A pipette's tip ejector is worked by the thumb at the top and pushes a sleeve at the bottom. This part joins the two. Heights z are from the handle's foot, x from the plunger axis.
- Slides 8 mm down between the handle's flat side at x 10.8 and a cover 14.5 mm wide inside. The cover's inner back is at x 19.3 at its top, z 106, and leans in by 2.4 mm towards the foot.
- Goes in from above, bringing its return spring: 4 mm across, 41 free, 32 at rest. The spring stands at x 13 on a handle lug 2 wide, z 57 to 66, reaching x 14.9.
- Lands on two lugs at y ±6.3, 1.5 wide, tops at z 8, with 100 N.
- Pushes the sleeve's prong (top z 15.7, x 11 to 12.3, 7 wide) with 25 N, and holds its barb (z 5.5 to 9, out to x 14.2) releasably.

Thumb, spring and sleeve all act on one long slide, so it is a single moulding. Acetal slides well and is springy enough for a latch. The section is a channel 13.8 mm wide with 1.5 mm walls, open towards the handle, so one core forms everything inside.

The walls end at z 16, which gives 8 mm of travel to the lugs. A cross rib there bears on the prong. Below it a 1.3 mm tongue has an eye of 7.3 × 3.8 mm for the barb.

The spring lies in a pocket 40 mm long, which holds it slightly compressed during fitting. A 2.6 mm lane lets the handle's lug pass up to it. The pocket's upper end is at z 98, so the spring rests at 32 mm.

The thumb pad reaches x 28.1 and is cored from the handle side. Its underside, at z 118.5, still clears the cover by over 4 mm when pressed.

The model, in CadQuery:

```python
"""Pusher. It slides in from above with the spring in its pocket, and comes out again once the sleeve is unlatched."""

from math import radians, tan
import cadquery as cq

DRAFT = 0.5
SIDE_X = 10.8
TOP_SLOPE = 7.5
COVER_H = 106
COVER_TAPER = 2.4
PUSHER_CROWN = 1.4
PUSHER_SIDE_ANGLE = 2
PUSHER_X, PUSHER_BACK, PUSHER_HALF, PUSHER_WALL, PUSHER_END = 11, 18.8, 6.9, 1.5, 16
PAD_Z, PAD_H, PAD_X, PAD_HALVES, PAD_CORNER = 118.5, 5.8, 28.1, (8.7, 7.6), 4.5
PAD_CORE = ((0, 2.7, 13.2, 2.2), (10.6, 2.3, 11.7, 1.1))  # depth, middle, width and height at its mouth and floor
LUG_TOP = 66
LUG_OUT = 4.1
LANE_W = 2.6
CROSS_RIB, LONG_RIB, EJECTOR_SPRING_L = 2, 1.2, 32
PRONG_X = 10.95
PRONG_T = 1.8
PRONG_W = 7
BARB_Z = 5.5
BARB_L = 3.5
TONGUE_X, TONGUE_T, TONGUE_W, TONGUE_END = PRONG_X + PRONG_T + 0.25, 1.3, 10.6, 2.5
LATCH_PLAY = 0.3
EJECTOR_SPRING = (0.5, 4, 32, 41, EJECTOR_SPRING_L)


def lean(length, angle=DRAFT):
    return length * tan(radians(angle))


def mirrored(points):
    return [(x, -y) for x, y in reversed(points)]


def slab(bottom, top, bottom_angle, top_angle=0):
    """The space behind PUSHER_X between a rising floor and a falling top, with their heights at PUSHER_X."""
    end = PAD_X + 1
    reach = end - PUSHER_X
    return (
        cq.Workplane("XZ")
        .polyline([
            (PUSHER_X, bottom),
            (end, bottom + lean(reach, bottom_angle)),
            (end, top - lean(reach, top_angle)),
            (PUSHER_X, top),
        ])
        .close()
        .extrude(10, both=True)
    )


def d_section(z, half, back, crown, side_angle):
    """Section of cover and pusher: sides that close in from the handle, and a round back."""
    (x0, y0), (x1, y1) = (
        (SIDE_X - 1, half + lean(1, side_angle)),
        (back - crown, half - lean(back - crown - SIDE_X, side_angle)),
    )
    outline = (
        cq.Workplane("XY", origin=(0, 0, z))
        .moveTo(x1, y1)
        .threePointArc((back, 0), (x1, -y1))
        .lineTo(x0, -y0)
        .lineTo(x0, y0)
        .close()
    )
    face = cq.Face.makeFromWires(outline.val())
    return face.fillet2D(0.8, [v for v in face.Vertices() if v.X > SIDE_X])


def tapering(section, drop):
    """A section carried down along the cover's slant."""
    return cq.Solid.extrudeLinear(section, cq.Vector(-COVER_TAPER * drop / COVER_H, 0, -drop))


def column(section, top):
    """A section at COVER_H carried down to the pusher's end and straight up to the top."""
    upper = cq.Solid.extrudeLinear(section, cq.Vector(0, 0, top - COVER_H))
    return cq.Workplane(obj=tapering(section, COVER_H - PUSHER_END)).union(cq.Workplane(obj=upper))


seat = LUG_TOP + EJECTOR_SPRING_L
shoulder, pocket = seat - EJECTOR_SPRING[3] + 1, EJECTOR_SPRING[1] + 0.4

edge = [(PUSHER_X, PAD_HALVES[0]), (PAD_X, PAD_HALVES[1])]
pad = (
    cq.Workplane("XY", origin=(0, 0, PAD_Z - 1))
    .polyline(mirrored(edge) + edge)
    .close()
    .extrude(PAD_H + 2)
    .edges("|Z and >X")
    .fillet(PAD_CORNER)
    .intersect(slab(PAD_Z, PAD_Z + PAD_H, 1, TOP_SLOPE))
    .edges("not (|Z or <X)")
    .fillet(1.2)
)

inner = d_section(COVER_H, PUSHER_HALF - PUSHER_WALL, PUSHER_BACK - PUSHER_WALL, 1, PUSHER_SIDE_ANGLE)
# cross ribs at foot and head, and the block in which the spring lies
root = lean(PUSHER_BACK - PUSHER_X)
middle_z = (shoulder + seat) / 2
long_rib_l = seat - shoulder + CROSS_RIB
ribs = (
    cq.Workplane("ZY", origin=(PUSHER_BACK, 0, 0))
    .pushPoints([(z + CROSS_RIB / 2, 0) for z in (PUSHER_END, shoulder - CROSS_RIB, seat, PAD_Z - CROSS_RIB / 2)])
    .rect(CROSS_RIB + 2 * root, 2 * PUSHER_HALF)
    .extrude(PUSHER_BACK - SIDE_X, taper=DRAFT)
    .pushPoints([(middle_z, y) for y in (-(pocket + LONG_RIB) / 2, (pocket + LONG_RIB) / 2)])
    .rect(long_rib_l, LONG_RIB)
    .extrude(PUSHER_BACK - SIDE_X, taper=DRAFT)
    .pushPoints([(middle_z, 0)])
    .rect(long_rib_l, LONG_RIB)
    .extrude(PUSHER_BACK - SIDE_X - pocket, taper=DRAFT)
)
# lane for the handle's lug
lane = (
    cq.Workplane("YZ", origin=(SIDE_X, 0, (TONGUE_END + LUG_TOP) / 2))
    .rect(LANE_W, LUG_TOP - TONGUE_END)
    .extrude(LUG_OUT + 0.2, taper=DRAFT)
)
hollow = column(inner, PAD_Z).cut(ribs).union(lane)

outer = d_section(COVER_H, PUSHER_HALF, PUSHER_BACK, PUSHER_CROWN, PUSHER_SIDE_ANGLE)
core = cq.Solid.makeLoft([
    cq.Workplane("YZ", origin=(PUSHER_X + depth, 0, PAD_Z + middle)).rect(width, height).val()
    for depth, middle, width, height in PAD_CORE
])
# sprung tongue with an eye for the sleeve's barb; the lane parts it in two
upright = (False, True, False)
tongue = (
    cq.Workplane("XY", origin=(TONGUE_X, 0, TONGUE_END))
    .box(TONGUE_T, TONGUE_W, PUSHER_END + CROSS_RIB / 2 - TONGUE_END, centered=upright)
    .cut(
        cq.Workplane("XY", origin=(TONGUE_X, 0, TONGUE_END))
        .box(TONGUE_T, LANE_W, LUG_TOP, centered=upright)
    )
    .cut(
        cq.Workplane("XY", origin=(TONGUE_X, 0, BARB_Z))
        .box(TONGUE_T, PRONG_W + LATCH_PLAY, BARB_L + LATCH_PLAY, centered=upright)
    )
)
part = (
    column(outer, PAD_Z + 1)
    .intersect(slab(PUSHER_END + 0.01, PAD_Z + 2, DRAFT))
    .union(pad)
    .cut(hollow)
    .cut(cq.Workplane(obj=core))
    .union(tongue)
)

result = part
```
